- Houses the battery board that keeps a robot's position memory alive, on the outside of its cast-iron base.
- Datum: centre of a milled seat, 138 × 92 mm, on a vertical wall. Four M4 threads about it, 117 mm apart along the seat and 56 mm across it, 12 mm deep, take the case's screws.
- Lead: 4.5 mm thick, leaves through an M12 entry in that wall, 34 mm from the centre along the seat.
- Contents: a 100 × 74 mm board with 2 mm corner radii hangs from the lid, its cell side 7.4 mm below the rim. It carries two cells of 26 mm diameter.
- The lid is flat, 3.04 mm thick, and a rubber gasket lies under it and another under the case, each 1.2 mm thick when pressed.
- The cells are changed about once a year; the case stays on the wall.
- Dust, oil mist and splashes, IP54.
- Quantity: 200 a year.

The box must seal on two faces and fit closely round the board. At 200 a year a casting or moulding tool is hard to justify, so it is milled from a block of 6061 aluminium, which also resists the damp.

The room is 104 × 76 mm, 2 mm and 1 mm wider than the board on each side. Its 6.35 mm corners suit a 12.7 mm cutter and still clear the board's corners by about 0.25 mm. It is 40 mm deep over a 3 mm floor, which leaves almost 33 mm below the board for the cells.

Outside it measures 130 × 82 × 43 mm. The long walls are only 3 mm thick, and the ends are 13 mm, because all screws stand there. Four M4 screws go down through the full height to the wall, with their heads sunk under the lid, so the case stays put while the cells are changed. Four M4 threads between them hold the lid. A 20 mm hole in the floor lies over the lead's entry.

The model, in CadQuery:

```python
"""Battery case. It keeps dust, oil and water off the battery board, whose lead leaves through its floor.
The origin is the middle of its rim, under the lid, and z points to the wall: the seat's centre lies at z = 44.2."""

import math
import cadquery as cq

GASKET_GAP = 1.2
PITCH = {4: 0.7}
TAP_DRILL = {4: 3.3}
CLEARANCE = {4: 4.5}  # ISO 273, medium
COUNTERBORE = {4: 8}

PLATE_THICK = 3.04
BATTERY_CASE, BATTERY_HEIGHT = (130, 82), 43  # the case's size
BATTERY_ROOM, BATTERY_CORNER, BATTERY_DEPTH, BATTERY_SUNK = (104, 76), 6.35, 40, 5
BATTERY_BOLTS = (117, 56)
LID_BOLTS, LID_LENGTH = (117, 32), 10
BATTERY_WAY = (-34, 0)  # in the case's floor, over the lead's entry in the base's wall

LID_TAPPED = math.ceil(LID_LENGTH - (GASKET_GAP + PLATE_THICK) + 1.5 * PITCH[4])
LID_DRILLED = math.ceil(LID_TAPPED + 2 * PITCH[4])

RIM = cq.Plane(origin=(0, 0, 0), xDir=(1, 0, 0), normal=(0, 0, -1))

room = (
    cq.Workplane("XY")
    .rect(*BATTERY_ROOM)
    .extrude(BATTERY_DEPTH)
    .edges("|Z")
    .fillet(BATTERY_CORNER)
)

case = (
    cq.Workplane("XY")
    .rect(*BATTERY_CASE)
    .extrude(BATTERY_HEIGHT)
    .edges("|Z")
    .fillet(8)
    .cut(room)
)

# Threads stand at their major diameter, with the tap drill beyond them.
case = (
    case.copyWorkplane(cq.Workplane(RIM))
    .rarray(*BATTERY_BOLTS, 2, 2)
    .cboreHole(CLEARANCE[4], COUNTERBORE[4], BATTERY_SUNK)
    .rarray(*LID_BOLTS, 2, 2)
    .hole(TAP_DRILL[4], LID_DRILLED)
    .rarray(*LID_BOLTS, 2, 2)
    .hole(4, LID_TAPPED)
    .pushPoints([BATTERY_WAY])
    .hole(20)
)

result = case
```
